A return spring pushes on a sliding armature, and the rod's retaining ring lies in the way. This small part passes the force round the ring and keeps the ring from leaving its groove. Datum: the floor of the armature's pocket.

- Pocket: 18.6 mm across.
- Rod: 6 mm, through the middle.
- Retaining ring: up to 11.3 mm across and 0.7 thick, lying on the floor.
- Spring: 17.8 mm outside, 15.6 inside, to be centred; its end bears 0.8 mm above the floor with up to 18.4 N.
- A fixed tube, 15 mm outside and 12 inside, comes to 2.5 mm from the floor at full stroke and must not touch.
- Greased, closed housing, -40 to +110 °C.
- 1,200 a year.

At 18.4 N strength is no issue, so free-cutting steel suits, turned complete in one chucking and zinc plated.

The rim is 18.3 mm across and 0.8 thick, and lies on the pocket's floor. A 15.3 mm pilot in front of it centres the spring with 0.3 mm of play on diameter.

From the back, a recess 11.5 mm across and 0.9 deep covers the ring. It leaves 0.2 mm on the largest ring's diameter, so the ring can't spread or slide out of its groove. Its depth is 0.2 more than the ring, so the spring's force goes into the armature and not through the ring.

Another 0.9 mm of metal closes the front, with a 6.5 mm hole for the rod. The total is 1.8 mm, which leaves 0.7 to the fixed tube at full stroke.

The part in CadQuery (millimetres):

```python
"""Spring seat. The origin is in the pilot's front face, with the front up; the pocket's floor is at Z = -1.8."""

import cadquery as cq

BREAK = 0.3
SEAT_D, SEAT_T, SEAT_PILOT_D, SEAT_L = 18.3, 0.8, 15.3, 1.8
SEAT_HOLE, SEAT_RECESS_D, SEAT_RECESS = 6.5, 11.5, 0.9                      # captures the rod's ring, DIN 6799 - 5, 11.3 across at most


seat = (
    cq.Workplane("XY", origin=(0, 0, -SEAT_L))
    .circle(SEAT_D / 2)
    .extrude(SEAT_T)
    .faces(">Z")
    .workplane()
    .circle(SEAT_PILOT_D / 2)
    .extrude(SEAT_L - SEAT_T)
    .faces("<Z or >Z")
    .edges()
    .chamfer(BREAK)
    .faces("<Z")
    .workplane()
    .cboreHole(SEAT_HOLE, SEAT_RECESS_D, SEAT_RECESS)
)

result = seat
```
